The fork at the end of a robot's forearm holds the tilting wrist body and two motors. Origin: wrist centre; x forward, y left.

Rear: the forearm's 114 flange at x = -243, spigot 66 × 4, eight M5 on 96, and a 4 mm locating pin at y = 46. Pivots on the y axis: ball bearings 90 outside at y 53 to 63, and 85 outside at y -54 to -64. Both are pushed inward. A gear cap with a 105 flange closes the left pivot at y = 68, on ten M4 on 98.

The tilting body is 94 wide, reaches 62 back from the axis and turns ±120°.

Motors, 60 square, lie along y: one at x = -172.5, 118 long, shaft left; one at x = -110, 102 long, shaft right. Each comes out on its shaft's side and slides ±1.5 in x to tension a belt outside the cheek. It hangs on a plate with four M4, 19 × 75 apart and centred 12.5 ahead of its shaft. The motors' leads come in through the forearm's flange and plug in on a plate across the right cheek, on two M4 at x = -172, z = ±41. Covers add 24 per side.

The load is 20 kg at x = 230, at up to 2.7 g. The wrist must pass a 260 × 150 hatch. 300 a year.

At 2.7 g the load puts about 210 N·m on the cheeks beside the motors, which is below 10 MPa in them. Stiffness and low mass at the arm's end decide, so it is A356, sand cast round one core. The pattern draws along z. Parallel inner faces on the cheeks would drag along the sand, so they lean 1.2° outward from mid-height, which takes about 1.3 mm off each cheek at its upper and lower edges. Only the 96 mm pads round the pivots stay parallel, at y = ±51: they are milled for the tilting body's seals, and their draft lies in the machining stock.

At mid-height the cheeks span y = 52 to 68. A 6 mm rim carries each out to 92 and, with the cover, encloses the belt. With covers that makes 232 wide, and the height is 136.

A bridge joins the cheeks behind the tilting body. Its front is dished to x = -65, which leaves 3 mm to the body's tail.

One window shape, 125.5 × 66, is cut in both cheeks. It spans both motor positions, so each motor goes in from its own side.

The bearing seats are bored from outside for a press fit, down to lips with an 80 mm hole. The lips take the inward push, so each seat is bored from its own side and the second must be trued to the first.

The part in CadQuery (millimetres):

```python
"""Fork."""

import math
import cadquery as cq

PITCH = {3: 0.5, 4: 0.7, 5: 0.8, 6: 1.0, 8: 1.25, 10: 1.5, 12: 1.75}
PRESS = {85: 0.02, 90: 0.02}  # by a bearing's outer ring: so much smaller is its N7 seat
LEAD_IN = 0.5  # chamfer on bores, spigots and shaft ends
DRAFT = 1.2    # of the casting
PX, PY, PZ = cq.Vector(1, 0, 0), cq.Vector(0, 1, 0), cq.Vector(0, 0, 1)


def facing(origin, normal):
    """The plane through origin that looks along normal, with its x along the piece's x (or y, if it looks along x)."""
    return cq.Plane(origin, PY if abs(normal.x) > 0.5 else PX, normal)


def seat_of(bearing):
    return bearing[1] - PRESS[bearing[1]]


def polar(r, angle):
    return r * math.cos(math.radians(angle)), r * math.sin(math.radians(angle))


def circle_of(d, count, first=0.0):
    return [polar(d / 2, first + 360 * k / count) for k in range(count)]


def corners_of(w, h, x=0.0, y=0.0):
    return [(x + i * w / 2, y + j * h / 2) for i, j in ((1, 1), (-1, 1), (-1, -1), (1, -1))]


class Holes:
    """Like holes that start on a plane and run against its normal. A tapped hole's d and depth are its thread's."""

    def __init__(self, on, at, d, depth, kind="tapped", through=False, sink=(), flat=False):
        self.on = on
        self.at = at
        self.d = d
        self.depth = depth
        self.kind = kind  # tapped or reamed
        self.through = through
        self.sink = sink  # counterbore: diameter, depth
        self.flat = flat  # a floor without the drill's point

    @property
    def drill(self):
        if self.kind == "tapped":
            return math.floor((self.d - PITCH[self.d]) * 10 + 0.6) / 10
        return self.d - 0.2

    @property
    def drilled(self):
        """How deep the drill's full diameter goes."""
        extra = 2 * PITCH[self.d] if self.kind == "tapped" else 0.5
        return self.depth + (0 if self.through or self.flat else extra)


LINK_DOWEL = (4, 10)  # diameter, length of the pin that clocks the fork on the forearm's flange
DOWEL_AT = (46, 0)

BEARING_6813 = (65, 85, 10)
BEARING_6814 = (70, 90, 10)
ALONG_X = facing((0, 0, 0), PX)
FORK_REAR = -243  # from the wrist centre


class TUBE:
    front_r = 57
    spigot = 66
    bolts = circle_of(96, 8, 22.5)


class CHEEK:
    rear = -150
    rear_r = 67
    front_r = 59
    inner = 52
    floor = 68
    seam = 92
    rim = 6
    edge = 9
    boss_r = 5.5
    pad = 51
    pad_r = 48


BRIDGE = [(0, 61, -114, 49), (24, 61.8, -114.5, 49.5), (41, 63.8, -117.5, 52.5), (51, 65.5, -121, 58), (58, 66.3, -122, 63), (64, 66.5, -122, 64.5)]
MOTOR_ROOM = [(0, 55, -114, 43), (28, 56.2, -115, 44), (56, 59.5, -120, 49)]
ROOM_SIDE = MOTOR_ROOM[-1][0]
BULB = [(FORK_REAR, TUBE.front_r), (-200, 68), (-158, 59)]  # x, radius
BELT_CENTRES = {5: 172.5, 6: 110}  # belts 465-5M and 340-5M
SIDE = {5: 1, 6: -1}
WINDOW = (-204, -78.5, 66, 8)  # from, to, height, corner
MOTOR_PLATE_SLOTS = corners_of(19, 75, 12.5)
PLUG_PLATE_BOLTS = [(-172, -41), (-172, 41)]
TRUNNION_BEARING = -54
PITCH_HUB_BEARING = 53
GEAR_CAP_BOLTS = [polar(49, a) for a in range(15, 360, 30) if a not in (45, 315)]


def cover_notches():
    """Eight screws, a rim's width inside the cheek's edge: x, y, and the way out to the edge."""
    slope = (CHEEK.rear_r - CHEEK.front_r) / CHEEK.rear
    rear, front = polar(CHEEK.rear_r - CHEEK.rim, 126), polar(CHEEK.front_r - CHEEK.rim, 48)
    upper = [(CHEEK.rear + rear[0], rear[1], 126), *((x, CHEEK.front_r - CHEEK.rim + slope * x, 87) for x in (-108, -40)), (*front, 48)]
    return [(x, side * y, side * angle) for x, y, angle in upper for side in (1, -1)]


def cover_bolts():
    return [(x, y) for x, y, _ in cover_notches()]


def cheek_face(n, y):
    """The plane across the fork at y on the side of that joint's belt, looking outward."""
    return facing((0, SIDE[n] * y, 0), PY * SIDE[n])


FORK_FACE = facing((FORK_REAR, 0, 0), PX * -1)
FORK_TAPS = Holes(FORK_FACE, TUBE.bolts, 5, 13)
FORK_DOWEL = Holes(FORK_FACE, [DOWEL_AT], LINK_DOWEL[0], LINK_DOWEL[1] / 2 + 0.5, "reamed")
FORK_ZERO = Holes(facing((0, CHEEK.floor - 4, -CHEEK.front_r), PZ * -1), [(0, 0)], 4, 5, "reamed", flat=True)
PLUG_PLATE_TAPS = Holes(cheek_face(6, CHEEK.floor), PLUG_PLATE_BOLTS, 4, 7.5)
COVER_TAPS = {n: Holes(cheek_face(n, CHEEK.seam), cover_bolts(), 4, 9) for n in SIDE}
PLATE_SEAT_TAPS = {n: Holes(cheek_face(n, CHEEK.floor), [(x - BELT_CENTRES[n], y) for x, y in MOTOR_PLATE_SLOTS], 4, CHEEK.floor - ROOM_SIDE + 2) for n in SIDE}
CHEEK_DEPTH = CHEEK.floor - CHEEK.pad + 1
CHEEK_SEAT = {5: (seat_of(BEARING_6814), CHEEK.floor - PITCH_HUB_BEARING),
              6: (seat_of(BEARING_6813), CHEEK.floor + TRUNNION_BEARING)}  # diameter, depth
LIP_HOLE = 80  # behind each seat
GEAR_CAP_TAPS = Holes(cheek_face(5, CHEEK.floor), GEAR_CAP_BOLTS, 4, 9.5)
FORK_PLUG = Holes(facing((-134, -20, 62), PZ), [(0, 0)], 8, 15, through=True, sink=(14, 5))


def turned(profile, on):
    """Revolves a closed list of (radius, z) about the plane's normal."""
    section = cq.Plane(on.origin, on.xDir, on.yDir * -1)
    return cq.Workplane(section).polyline(profile).close().revolve(360, (0, 0, 0), (0, 1, 0))


def drill(h):
    """The cutters of a pattern of holes."""
    r, top = h.drill / 2, 1 if h.through else 0.2
    side = [(h.d / 2, top), (h.d / 2, -h.depth - 0.5 * h.through)]
    if h.sink:
        side[:1] = [(h.sink[0] / 2, top), (h.sink[0] / 2, -h.sink[1]), (h.d / 2, -h.sink[1])]
    if not h.through:
        side += [(r, -h.depth)] * (r < h.d / 2) + [(r, -h.drilled)] * (h.drilled > h.depth)
    point = 0 if h.through or h.flat else r / math.tan(math.radians(70))
    cutter = turned([(0, top), *side, (0, side[-1][1] - point)], cq.Plane.XY()).val()
    return cq.Workplane(h.on).pushPoints(h.at).eachpoint(lambda loc: cutter.moved(loc), True)


def bore(on, d, depth):
    """The cutter of a bore with a lead-in at its mouth."""
    wide = d / 2 + LEAD_IN
    return turned([(0, 0.3), (wide, 0.3), (wide, 0), (d / 2, -LEAD_IN), (d / 2, -depth), (0, -depth)], on)


def oval(on, x0, r0, x1, r1):
    """Two circles on the x axis and the tangents between them."""
    a = 90 - math.degrees(math.asin((r0 - r1) / (x1 - x0)))
    (u0, v0), (u1, v1) = polar(r0, a), polar(r1, a)
    return (
        on.moveTo(x0 + u0, v0)
        .threePointArc((x0 - r0, 0), (x0 + u0, -v0))
        .lineTo(x1 + u1, -v1)
        .threePointArc((x1 + r1, 0), (x1 + u1, v1))
        .close()
    )


def cheek_outline(on, inset=0.0):
    return oval(on, CHEEK.rear, CHEEK.rear_r - inset, 0, CHEEK.front_r - inset)


def belt_room_outline():
    """The inside of a cheek's rim, with a boss at each cover screw."""
    boss = cq.Face.makeFromWires(cq.Wire.makeCircle(CHEEK.boss_r, cq.Vector(0, 0, 0), PZ))
    bosses = [boss.moved(cq.Location(cq.Vector(x, y, 0), PZ, angle)) for x, y, angle in cover_notches()]
    inside = cq.Face.makeFromWires(cheek_outline(cq.Workplane("XY"), CHEEK.rim).val())
    outline = inside.cut(*bosses).Faces()[0]
    corners = [v for v in outline.Vertices()
               if any(abs(math.dist((v.X, v.Y), p) - CHEEK.boss_r) < 0.01 for p in cover_bolts())]
    return outline.fillet2D(6.5, corners).outerWire()


def across_fork(sections):
    """A loft through ovals from one cheek to the other."""
    rows = [(-y, *sizes) for y, *sizes in sections[:0:-1]] + sections
    return cq.Solid.makeLoft([
        oval(cq.Workplane("XZ", origin=(0, -y, 0)), CHEEK.rear, rear, x, front).val()
        for y, rear, x, front in rows
    ])


def fork_skin():
    cheek = (
        cheek_outline(cq.Workplane("XZ", origin=(0, -CHEEK.pad, 0)))
        .extrude(CHEEK.seam - CHEEK.pad)
        .faces(">Y").edges().fillet(CHEEK.edge)
    )
    # The inner face is cut back to two planes, which lean outward from the parting at z = 0
    top = CHEEK.rear_r + 1
    lean = top * math.tan(math.radians(DRAFT))
    cheek = cheek.cut(
        cq.Workplane("YZ", origin=(CHEEK.rear - top, 0, 0))
        .polyline([(1 - CHEEK.pad, -top), (1 - CHEEK.pad, top), (-CHEEK.inner - lean, top), (-CHEEK.inner, 0), (-CHEEK.inner - lean, -top)])
        .close()
        .extrude(2 * top - CHEEK.rear)
    )
    # The pad is milled, so its face has no draft; it is turned about the pivot axis to keep its rim's seam off the parting
    pad = (
        cq.Workplane(cq.Plane((0, -CHEEK.pad, 0), (1, 0, -1), (0, -1, 0)))
        .circle(CHEEK.pad_r)
        .extrude(CHEEK.inner + 2 - CHEEK.pad)
    )
    bulb = (
        cq.Workplane("XY")
        .moveTo(*BULB[0])
        .threePointArc(BULB[1], BULB[2])
        .lineTo(BULB[2][0], 0)
        .lineTo(FORK_REAR, 0)
        .close()
        .revolve(360, (0, 0, 0), (1, 0, 0))
    )
    return cheek.union(pad).mirror("XZ", union=True).union(across_fork(BRIDGE)).union(bulb)


def motor_room():
    room = cq.Workplane(obj=across_fork(MOTOR_ROOM)).edges("<Y or >Y").fillet(4)
    throat = turned([(0, FORK_REAR - 1), (30, FORK_REAR - 1), (30, FORK_REAR + 18), (50, FORK_REAR + 20), (55, FORK_REAR + 32), (55, -178), (0, -178)], ALONG_X)
    depth = FORK_PLUG.depth
    plug_boss = turned([(0, 0), (11, 0), (11 - depth * math.tan(math.radians(10)), -depth), (0, -depth)], FORK_PLUG.on)
    return room.union(throat).cut(plug_boss)


def belt_room(on):
    room = cq.Solid.extrudeLinear(belt_room_outline(), [], cq.Vector(0, 0, CHEEK.seam))
    return cq.Workplane(obj=room.moved(cq.Location(on)))


def window(on):
    depth = CHEEK.floor - ROOM_SIDE + 4.5
    return (
        cq.Workplane(on)
        .workplane(offset=-depth)
        .center((WINDOW[0] + WINDOW[1]) / 2, 0)
        .rect(WINDOW[1] - WINDOW[0], WINDOW[2])
        .extrude(depth + 1)
        .edges("|Y").fillet(WINDOW[3])
    )


part = fork_skin().cut(motor_room())
for n in SIDE:
    floor = cheek_face(n, CHEEK.floor)
    part = (
        part.cut(belt_room(floor))
        .cut(window(floor))
        .cut(bore(floor, *CHEEK_SEAT[n]))
        .cut(cq.Workplane(floor).circle(LIP_HOLE / 2).extrude(-CHEEK_DEPTH))
        .cut(drill(COVER_TAPS[n]))
        .cut(drill(PLATE_SEAT_TAPS[n]))
    )
part = part.cut(bore(FORK_FACE, TUBE.spigot, 5))
for holes in (FORK_TAPS, FORK_DOWEL, FORK_ZERO, GEAR_CAP_TAPS, PLUG_PLATE_TAPS, FORK_PLUG):
    part = part.cut(drill(holes))

result = part
```
